- The cap a finger presses to switch a toy quadcopter on and off.
- Datum: underside of the lid it comes up through, on the button's axis.
- The lid is 1.05 mm thick. Its opening is 7.5 mm round, with a slot 4.9 mm wide that reaches 5.05 mm from the axis toward the nose.
- The lid rests on the shell's hub and spokes, which come within 4.7 mm of the axis and reach down to -2.1 mm.
- Below stands a tactile switch with a round stem of 3.5 mm. The stem's end is at -2.15 mm and the switch's body at -8.15.
- Travel 0.25 mm, at 1.6 N.
- At rest the cap is level with the lid's top, so that the retail box doesn't press it.
- It must not turn, nor come out through the lid.
- The lid is lowered over it after it is on the switch.
- 200,000 a year.

A round stem can't stop the cap from turning, so the lid's slot has to. The cap is 7 mm round with a key 4.4 mm wide, and 0.25 mm of gap all round keeps it from rubbing.

Its top lies at +1.05 mm, flush with the lid. Under the lid it widens to a flange of 8.4 mm, too big for the 7.5 mm opening, so the cap can't be pulled out. The flange starts 0.5 mm below the lid; without that gap, tolerances could hold the switch down.

A socket 2 mm deep grips the stem. Its bore is 3.46 mm, a light press of 0.04 mm, with a flared mouth to find the stem. The press can be light because switch and flange trap the cap both ways.

It is injection moulded in ABS. Above the stem the cap is cored out, which leaves a skin of 1.05 mm there and makes sink marks smaller.

CAD program (build123d, mm):

```python
"""Power button."""

import functools
import math
from build123d import *

WALL, FLOOR_T = 0.9, 1.05  # ABS walls, and flat floors that the melt must cross
DRAFT = 0.7  # degrees
LEAN = math.tan(math.radians(DRAFT))
PRESS = 0.04  # on the diameter; light, since switch and flange trap the cap both ways
HEIGHT = 45
DOME_TOP = HEIGHT - FLOOR_T
BUTTON_D = 7
BUTTON_KEY_W = 4.4
BUTTON_KEY_L = 4.8
BUTTON_FLANGE_D, BUTTON_SINK, BUTTON_GRIP = 8.4, 0.5, 2  # the flange stays clear of the lid at all tolerances
BOARD_T = 0.8
BOARD_Z = 31.5
BOARD_TOP = BOARD_Z + BOARD_T
SWITCH_H = 9.5
SWITCH_KNOB_D = 3.5
UP = (Align.CENTER, Align.CENTER, Align.MIN)


def post(d, root, tip, mode=Mode.ADD, lean=LEAN):
    """A round boss or core pin, d across at the height root, that narrows toward the height tip."""
    small = d / 2 - lean * abs(tip - root)
    with Locations((0, 0, min(root, tip))):
        if not lean:
            Cylinder(d / 2, abs(tip - root), align=UP, mode=mode)
        else:
            Cone(*((d / 2, small) if tip > root else (small, d / 2)), abs(tip - root), align=UP, mode=mode)


def button_shape(grow):
    """Round, with a key toward the nose (-y) that keeps the cap from turning."""
    with BuildSketch() as shape:
        Circle(BUTTON_D / 2 + grow)
        RectangleRounded(BUTTON_KEY_W + 2 * grow, BUTTON_KEY_L + grow, 0.3 + grow, align=(Align.CENTER, Align.MAX))
    return shape.sketch


@functools.cache
def make_power_button():
    """Sits on the switch's stem, flush with the lid. The lid's underside is z = 0."""
    seat = BOARD_TOP + SWITCH_H - DOME_TOP
    with BuildPart() as button:
        extrude(Pos(0, 0, -BUTTON_SINK) * button_shape(0), amount=FLOOR_T + BUTTON_SINK)
        post(BUTTON_FLANGE_D, -BUTTON_SINK, -BUTTON_SINK - WALL)
        post(SWITCH_KNOB_D + 2 * WALL + 0.1, -BUTTON_SINK - WALL, seat - BUTTON_GRIP)
        post(SWITCH_KNOB_D - PRESS, seat - BUTTON_GRIP, seat, Mode.SUBTRACT, lean=0)
        post(SWITCH_KNOB_D + 0.3, seat - BUTTON_GRIP, seat - BUTTON_GRIP + 0.3, Mode.SUBTRACT, lean=0.7)
        post(SWITCH_KNOB_D - 0.8, seat, 0, Mode.SUBTRACT)
    return button.part


result = make_power_button()
```
